In a forked aluminium arm, a post swings on ball bearings, and one screw clamps the bearings' inner rings to the near cheek of the fork. Between cheek and bearing goes the washer I need from you.

The cheek has a flat-bottomed seat, 7.8 mm across and 1.5 mm deep. The post's face, flush with the bearing, must stand 1 mm from the cheek. The bearing's inner ring is about 7.5 mm across; don't touch the outer ring. The screw's shank is 4.98 mm, with a 0.5 mm bevel at its tip.

The washer is dropped into its seat first, and the screw arrives later without anyone seeing the washer. Clamping force is about 2,000 N, in a lab where things are wiped with alcohol. Two per tester, 600 a year.

The washer sets the post's place in the fork, so its thickness is the size that counts: 1.5 mm in the seat plus 1 mm of gap makes 2.5 mm. It's turned, and the parted side is then faced to length.

The outside is 7.6 mm, loose enough to drop into the 7.8 mm seat and close enough to stay within 0.1 mm of the middle. The screw's bevelled tip then finds the 5.1 mm bore by itself.

A 7.6 mm face could reach past the inner ring, so a 0.3 mm bevel brings it down to 7 mm. Both sides have the bevel, and the washer can go in either way up. The face that remains is 18 mm², and 2,000 N on it makes 111 MPa, under half the yield of a cheek in a common structural alloy such as 6061-T6. Stainless 303 carries it too, and doesn't rust in a seat that nobody opens.

CAD program (CadQuery, mm):

```python
"""Pivot washer. Origin on its seat in the near cheek. It centres the post in the fork."""

import cadquery as cq

UPRIGHT_T = 16  # the post's thickness
FORK_W = 18
PIVOT_ABUTMENT_D, PIVOT_SPACER_BORE = 7, 5.1  # the washer's face and bore: it touches the inner ring only
PIVOT_WASHER_D, PIVOT_WASHER_SINK = 7.6, 1.5  # sunk in the near cheek, where the screw's tip finds it
PIVOT_WASHER_Y = FORK_W / 2 + PIVOT_WASHER_SINK


def rod(d, length, bevel, hole):
    """A round with both outer edges chamfered, standing on z = 0."""
    return (
        cq.Workplane("XY")
        .circle(d / 2)
        .extrude(length)
        .edges("%CIRCLE")
        .chamfer(bevel)
        .faces(">Z")
        .workplane()
        .hole(hole)
    )


length = PIVOT_WASHER_Y - UPRIGHT_T / 2
result = rod(PIVOT_WASHER_D, length, (PIVOT_WASHER_D - PIVOT_ABUTMENT_D) / 2, PIVOT_SPACER_BORE)
```
